- The fixed axle of a small brass gear in a walking robot's drive.
- All distances are from the outer face of the mounting plate, along the axle.
- Mounting plate: 0.8 mm phosphor bronze with a 1.5 mm hole.
- Gear: 1.5 mm bore, 1.8 mm wide. Its inner face must run 0.3 to 0.6 mm from the plate.
- The gear must come off for service. The shop keeps E-clips for a 1.2 mm groove, 2.9 mm across and 0.3 mm thick.
- Load: 3.3 N across the axle at the middle of the gear, which turns at about 1,750 rpm with a drop of oil.
- Make four a year.

The plate is thin, so a plain pin in its hole would hang on 0.8 mm of solder. I turn the pin with a flange 3.0 mm across and 0.3 mm thick. Soldered flat on the plate, it holds the pin square and takes the bending, and it also sets the gear's distance from the plate.

The journal is 1.45 mm, for 0.05 mm of play in the gear. At the flange it sees 3.3 N x 0.9 mm = 3 N mm, or 10 MPa, so strength doesn't decide the material. Stainless 303 turns cleanly, doesn't rust in open air and can be tinned for soldering.

The groove is 1.2 mm in diameter and 0.4 mm wide, and starts 2.25 mm from the plate. With the clip in, the gear has 0.15 to 0.25 mm of end play. A 1.0 mm land beyond the groove backs the clip, and its chamfered end leads the gear on. The outer length is 3.65 mm.

The part in CadQuery (millimetres):

```python
"""Idler pin. z = 0 is the outer face of the mounting plate; the gear's side is -z."""

import cadquery as cq

SHEET = 0.8  # thickness of the mounting plate
END_PLAY = 0.05
RUN_PLAY = 0.05  # on the diameter of a running fit
LEAD_IN = 0.2  # chamfer on the end of a turned piece or wire that goes into a hole
IDLER_W = 1.8
GEAR_BORE, GEAR_FLANGE_D, GEAR_FLANGE_H = 1.5, 3.0, 0.3  # the flange of a gear's pin is soldered flat on the mounting plate
GROOVE_D, GROOVE_W, GROOVE_LAND = 1.2, 0.4, 1.0  # for a DIN 6799 clip
GEAR_PLAY = 0.1


def gear_pin(length):
    """A flanged pin that is soldered into the mounting plate, for a gear of that length and its clip."""
    d, groove = GEAR_BORE - RUN_PLAY, -GEAR_FLANGE_H - length - GEAR_PLAY - END_PLAY
    land = groove - GROOVE_W
    return [
        (d, land - GROOVE_LAND, land),
        (GROOVE_D, land, groove),
        (d, groove, -GEAR_FLANGE_H),
        (GEAR_FLANGE_D, -GEAR_FLANGE_H, 0),
        (d, 0, SHEET),
    ]


steps = gear_pin(IDLER_W)

result = (
    cq.Workplane("XZ")
    .polyline([(0, steps[0][1]), *[(d / 2, z) for d, *ends in steps for z in ends], (0, steps[-1][2])])
    .close()
    .revolve(360, (0, 0, 0), (0, 1, 0))
    .faces("<Z")
    .edges()
    .chamfer(LEAD_IN)
)
```
